Design the scrubbing surface of a small brush that turns at 120 rpm, in both directions, under a pool robot. It is pushed onto a plastic core that tapers from 22 mm at its outer end, 155.7 mm from the robot's centre plane, to 19.4 mm at its inner end, at 6.2 mm. It must hold there by itself against 0.3 N m. The core's axis runs 25.9 mm above the pool floor, in a tunnel whose roof is 32 mm above the axis and whose walls stand about 32 mm to each side. The brush should rub the floor lightly, pass small stones and follow uneven tiles. 10,000 a year, for pool water and sand.

The axis is 25.9 mm up, so a radius of 27 mm presses the fins about 1 mm into the floor and still clears the tunnel's walls. EPDM stays springy in water.

The bore follows the core's taper but is 0.6 mm smaller, so the stretched sleeve grips without glue. The torque is only 0.3/0.010 = 30 N at the core's surface. The body is 26 mm across and 2.5 to 3.6 mm thick.

Eight fins taper from 2.2 mm at the root to 1.3 mm at the tip, so the bend spreads evenly over about their inner two thirds and does not gather at the root. Slits 1 mm wide part each fin into eight flaps, and a stone lifts one flap and not the whole fin. The slits stop 5 mm above the body, which keeps the roots whole.

The sleeve is pressed on a mandrel between four slides. Fins and slits run straight along its length or straight across it, so the slides can draw out.

CAD program (CadQuery, mm):

```python
"""Centre sleeve."""

import math
import cadquery as cq

CENTRE_R = 27
CENTRE_FINS = 8
CORE_IN, CORE_OUT, CORE_R = 6.2, 155.7, 11
FLAPS = 8

start, end, root = CORE_IN + 2, 134, CORE_R + 2

# Tube with a bore that narrows by half a degree toward CORE_IN
bore_r = CORE_R - 0.3
core = cq.Solid.makeCone(
    bore_r - (CORE_OUT - CORE_IN) * math.tan(math.radians(0.5)),
    bore_r,
    CORE_OUT - CORE_IN,
    pnt=cq.Vector(0, 0, CORE_IN),
)
sleeve = (
    cq.Workplane("XY", origin=(0, 0, start))
    .circle(root)
    .extrude(end - start)
    .cut(cq.Workplane(obj=core))
)

# A tapered rubber fin along Z, slit into flaps
slit_in, slit_out = root + 5, CENTRE_R + 1
slits = (
    cq.Workplane("XZ")
    .pushPoints([
        ((slit_in + slit_out) / 2, start + (end - start) * k / FLAPS)
        for k in range(1, FLAPS)
    ])
    .rect(slit_out - slit_in, 1)
    .extrude(2, both=True)
)
fin_foot = (
    cq.Workplane("XY", origin=(root, 0, start))
    .rect(2, 2.2)
    .extrude(end - start)
)
fin = (
    cq.Workplane("XY", origin=(0, 0, start))
    .polyline([(root, -1.1), (CENTRE_R, -0.65), (CENTRE_R, 0.65), (root, 1.1)])
    .close()
    .extrude(end - start)
    .cut(slits)
    .union(fin_foot)
)

for k in range(CENTRE_FINS):
    sleeve = sleeve.union(fin.rotate((0, 0, 0), (0, 0, 1), 360 * k / CENTRE_FINS))

result = sleeve
```
